Up to 8 kN of hand-brake thrust goes from an adjusting bolt through this nut to the floor of a caliper's piston, with 8.8 N·m that tries to turn it. From that floor: the piston has a hexagon socket, 20 mm across flats and 4 mm deep, then a 25 mm bore; a spring, 17 mm inside and 22 mm outside, needs 16 mm between the nut and a washer at 21 mm, presses with 170 N, and lets the piston run 1.5 mm ahead; a fixed cover stands at 27 mm. The bolt has a right-hand, four-start trapezoidal thread of 10 mm lead, 9.85 mm outside and 7.5 mm at the root, with 30° between the flanks and grooves 0.95 mm wide at the root, full from 1.5 to 26.7 mm; the nut needs 0.2 mm of end play on it, the pads' running clearance, and wear carries the nut 13.5 mm forward along it; it runs in brake fluid, and 50,000 are needed a year.

The nut must still hold when it has moved 13.5 mm towards the bolt's tip, so its thread sits at the far end. The part is 26 mm long, with the thread in the last 13.5 mm, of which 10.5 mm is full. At full wear 9.5 mm is still engaged, with about 81 MPa on the flanks. A thread beside the floor would have left the bolt.

Ahead of the thread an 11 mm relief lets the bolt through. The barrel is 14.5 mm outside, clear of the spring, and its thinnest ring carries 8,000 / 70 = 114 MPa.

The hexagon flange, 19.7 mm across flats, takes the turning load in the socket. At 5 mm thick it gives the spring its 16 mm and stands 1 mm proud, so the spring presses on the nut and not on the piston. With the piston 1.5 mm ahead, 2.5 mm of hexagon stays engaged.

It is cold formed in 16MnCr5 with the hexagon from the die, then threaded and case hardened.

CAD program (CadQuery, mm):

```python
"""Adjusting nut."""

import math
import cadquery as cq

FLANGE_AF = 19.7
ADJUSTER_D, ADJUSTER_LEAD, ADJUSTER_STARTS = 10, 10, 4  # trapezoidal, steep enough for the bolt to spin out of the nut when a spring of its own pushes it endways
NUT_BORE = 8
NUT_ROOT = 10.5
NUT_RELIEF = 11
GROOVE_FLOOR, THREAD_ANGLE = 0.95, 30  # leaves 0.2 of play, the pads' running clearance
ADJUSTER_NUT_L, ADJUSTER_NUT_D, FLANGE_T, FLANGE_R, NUT_THREAD = 26, 14.5, 5, 0.8, 13.5


def thread_grooves(floor, mouth, length, turn=0):
    """The grooves of the adjuster's trapezoidal thread, from the radius of their floor to that of their mouth."""
    half = GROOVE_FLOOR / 2 + abs(mouth - floor) * math.tan(math.radians(THREAD_ANGLE / 2))
    helix = cq.Wire.makeHelix(ADJUSTER_LEAD, ADJUSTER_LEAD, ADJUSTER_D / 2)
    one = (
        cq.Workplane("XZ")
        .polyline([(floor, -GROOVE_FLOOR / 2), (mouth, -half), (mouth, half), (floor, GROOVE_FLOOR / 2)])
        .close()
        .sweep(cq.Workplane(obj=helix), isFrenet=True)
        .rotate((0, 0, 0), (0, 0, 1), turn)
    )
    pitch = ADJUSTER_LEAD / ADJUSTER_STARTS
    return [one.translate((0, 0, k * pitch)) for k in range(-ADJUSTER_STARTS, round(length / pitch) + 1)]


NUT_CHAMFER = (NUT_RELIEF - NUT_BORE) / 2
NUT_INSIDE = [(NUT_RELIEF / 2, 0), (NUT_RELIEF / 2, ADJUSTER_NUT_L - NUT_THREAD), (NUT_BORE / 2, ADJUSTER_NUT_L - NUT_THREAD + NUT_CHAMFER),
              (NUT_BORE / 2, ADJUSTER_NUT_L - NUT_CHAMFER), (NUT_RELIEF / 2, ADJUSTER_NUT_L)]

inside = (
    cq.Workplane("XZ")
    .polyline([(0, 0), *NUT_INSIDE, (0, ADJUSTER_NUT_L)])
    .close()
    .revolve(360, (0, 0), (0, 1))
)

nut = (
    cq.Workplane("XY")
    .polygon(6, FLANGE_AF / math.cos(math.radians(30)))
    .extrude(FLANGE_T)
    .faces(">Z")
    .workplane()
    .circle(ADJUSTER_NUT_D / 2)
    .extrude(ADJUSTER_NUT_L - FLANGE_T)
    .edges("%CIRCLE")
    .edges("<Z")
    .fillet(FLANGE_R)
    .cut(inside)
)
for groove in thread_grooves(NUT_ROOT / 2, NUT_BORE / 2 - 0.1, NUT_THREAD, 180 / ADJUSTER_STARTS):
    nut = nut.cut(groove.translate((0, 0, ADJUSTER_NUT_L - NUT_THREAD)))

result = nut
```
